For a seat track laid on a beach, 1,280 of these a year are driven into the sand by hand to anchor it. Each passes down through a sleeve of 34.4 mm bore, which stands from 30 to 110 mm above the sand. A set screw grips it at 60 mm, and a cover's screw pokes into the bore at 100 mm. It should reach at least 550 mm into the sand. On a steep beach it may take 400 N along the track. It stays in wet, salty sand for the season and is then pulled out and used again.

Standard 33.7 mm pipe fits the sleeve with 0.7 mm of play. With a 2 mm wall it has a modulus of 1,490 mm³. If the sand resists 200 mm down, 400 N × 230 mm / 1,490 = 62 MPa, so a thicker wall would only add weight to carry. It is 316, passivated, for the salt.

It is sawn square at the top and at 45 degrees below. That single slanting cut makes the point, and the open end lets sand rise inside rather than having to be pushed aside.

The length is 720 mm on the axis, with the point 17 mm lower. Driven home, the head stands 88 mm above the sand and the tip 649 mm below it. The head must stay below the cover's screw, so it ends 22 mm inside the sleeve. The last blows therefore need a drift that fits the bore. It should be used from the first blow: a bare hammer spreads the thin rim, and 0.7 mm more on the diameter jams the head in the sleeve, on the way down or when the track is lifted off. A 28 mm spigot on the drift, inside the pile's 29.7 mm bore, keeps it on the head.

CAD program (FreeCAD, mm):

```python
"""Pile. The middle of its head is at the origin, 88 above the sand once driven home, and it runs down along -z."""

import FreeCAD as App
import Part
from FreeCAD import Vector

Z = Vector(0, 0, 1)
PILE_D = 33.7
PILE_WALL = 2
PILE_L = 720
PILE_POINT = 45


def rod(at, way, d, length):
    return Part.makeCylinder(d / 2, length, at, way)


def straight_tube(at, way, d, wall, length):
    return rod(at, way, d, length).cut(rod(at, way, d - 2 * wall, length))


pile = straight_tube(Vector(0, 0, 0), -Z, PILE_D, PILE_WALL, PILE_L + PILE_D)

# The waste below the slanted point
size = 4 * PILE_D
waste = Part.makeBox(size, size, size, Vector(-size / 2, -size / 2, -size))
waste.Placement = App.Placement(
    Vector(0, 0, -PILE_L), App.Rotation(Vector(0, 1, 0), -PILE_POINT)
).multiply(waste.Placement)
pile = pile.cut(waste)

result = pile
Part.show(result)
```
